A 5.5 mm silicone-jacketed cable enters the end wall of a hand-held clamp. We need the piece that anchors it there, seals the entry and spares the cable a sharp bend.

Datum: the cable's axis where it meets the wall's outer face.
- The wall is 1.6 mm thick. Its slot is 8 mm wide, runs from 4 mm below the axis to the rim 5.4 mm above it, and is open at the rim.
- A lid then closes the rim; inside the wall its lip reaches down to 3.9 mm above the axis.
- The space behind the wall is filled with silicone potting afterwards.

The cable may be pulled with 80 N and twisted. The clamp works beside hot bearings, among oil and swarf. One per clamp, 2,000 a year.

Silicone bonds to the cable's silicone jacket when it is vulcanised on, so the sleeve is compression moulded in place round the cable and needs no clip or gland. It also stands the heat.

The neck is a flat-sided block, 8 mm wide and 9.4 mm high, and fills the slot up to the rim; a round one would turn when the cable is twisted. Behind the wall sits a flange 12 mm wide, 10 mm high and 1.5 mm thick. It overlaps the slot by 2 mm at each side and below, about 57 mm² in all, so an 80 N pull presses on it with 1.4 MPa. Its top stops 3.9 mm above the axis, under the lid's lip.

The flange can't take that pull alone. Over a 2 mm overlap, 1.4 MPa bends 1.5 mm of silicone with about 7.5 MPa, which is near the rubber's strength, so a bare flange would fold and slip out through the slot. The potting must hold it from behind: use a self-bonding grade that grips flange and jacket, don't pull the cable before it has cured, and try the first potted clamps with 80 N.

Outside, a 10 mm collar laps over the sides of the slot near the axis. From there the sleeve tapers to 6.9 mm over its 10 mm length. It gets softer towards the end, which spreads the cable's bend.

CAD program (build123d, mm):

```python
"""Cable sleeve. Vulcanised onto the cable's jacket. The flange, held by the potting, takes a pull, and the flat-sided neck a twist.

The origin is the brief's datum; +Z points out of the wall along the cable, and +X up to the rim.
"""

from build123d import *

DOWN = (Align.CENTER, Align.CENTER, Align.MAX)
LIP_H = 1.5
CABLE_D = 5.5
JAW_H = 44
JAW_WALL = 1.6
LID_Z = JAW_H - JAW_WALL
CABLE_Z, SLEEVE_NECK, SLEEVE_L, COLLAR_D = 37, 8, 10, 10
SLEEVE_FLANGE = (10, 12, 1.5)


def turned(*profile):
    """A round piece from its (radius, z) corners."""
    with BuildPart() as part:
        with BuildSketch(Plane.XZ):
            Polygon(*profile, align=None)
        revolve(axis=Axis.Z)
    return part.part


bore, neck, collar, rim = CABLE_D / 2, SLEEVE_NECK / 2, COLLAR_D / 2, LID_Z - CABLE_Z
with BuildPart() as sleeve:
    add(turned((0, 0), (collar, 0), (collar, 1.5), (neck, 2.5), (bore + 0.7, SLEEVE_L), (0, SLEEVE_L)))
    with Locations(((rim - neck) / 2, 0)):
        Box(rim + neck, SLEEVE_NECK, JAW_WALL, align=DOWN)
    with Locations((rim - LIP_H - SLEEVE_FLANGE[0] / 2, 0, -JAW_WALL)):
        Box(*SLEEVE_FLANGE, align=DOWN)
    Hole(bore)

result = sleeve.part
```
